- Job: tie one column of an overhead gantry to a concrete floor and hold the studs it is levelled on.
- Column foot: 430 mm square, its underside nominally 80 mm above the floor. It rests on nuts 21.5 mm high on four M24 studs, on a 350 mm square about the column's axis.
- Floor: flat concrete, drilled for four M20 anchors. With nut and washer each stands 28 mm above whatever it clamps; the washer is 37 mm across.
- The anchors are tightened before the column arrives.
- Load: 15 kN down, and 3 kN·m of tilt in any direction.
- Dry to damp hall floor, wet-mopped.
- 144 a year.

The plate must lie flat on concrete, so nothing may stick out below. The M24 studs therefore screw into threads in the plate, and a nut underneath isn't needed. Plate of 19.05 mm S235 gives them 19 mm of thread.

The outline matches the column's foot, 430 mm square with 15 mm corners. The four 22 mm anchor holes lie at ±100 and ±175 mm, in line with the studs and 75 mm from them, which leaves room for a socket. Anchor tops end 47 mm above the floor, 11 mm under the levelling nuts.

Tilt over a corner is the worst case and pulls one stud with 3,000 / 0.495 = 6.1 kN. Over the 75 mm to the anchor, on a strip 100 mm wide, that bends the plate to 6,100 x 75 / 6,050 = 76 MPa, well within S235.

Laser cutting makes outline and holes in one go; tapping follows, then zinc against the wet floor.

The part in CadQuery (millimetres):

```python
"""Floor plate; z = 0 is the middle of its thickness, 9.525 above the floor."""

import cadquery as cq

CLEAR = {3: 3.4, 4: 4.5, 5: 5.5, 6: 6.6, 8: 9, 10: 11, 12: 13.5, 16: 17.5, 20: 22, 24: 26}


def grid(xs, ys):
    return [(x, y) for x in xs for y in ys]


def pair(half, about=0):
    return about - half, about + half


T19 = 19.05
FOOT = 430
STUDS = grid(pair(175), pair(175))
ANCHORS = grid(pair(100), pair(175))

plate = (
    cq.Workplane("XY")
    .box(FOOT, FOOT, T19)
    .edges("|Z")
    .fillet(15)
    .faces(">Z")
    .workplane(origin=(0, 0, 0))
    .pushPoints(ANCHORS)
    .hole(CLEAR[20])
    .faces(">Z")
    .workplane(origin=(0, 0, 0))
    .pushPoints(STUDS)
    .hole(24)
)

result = plate
```
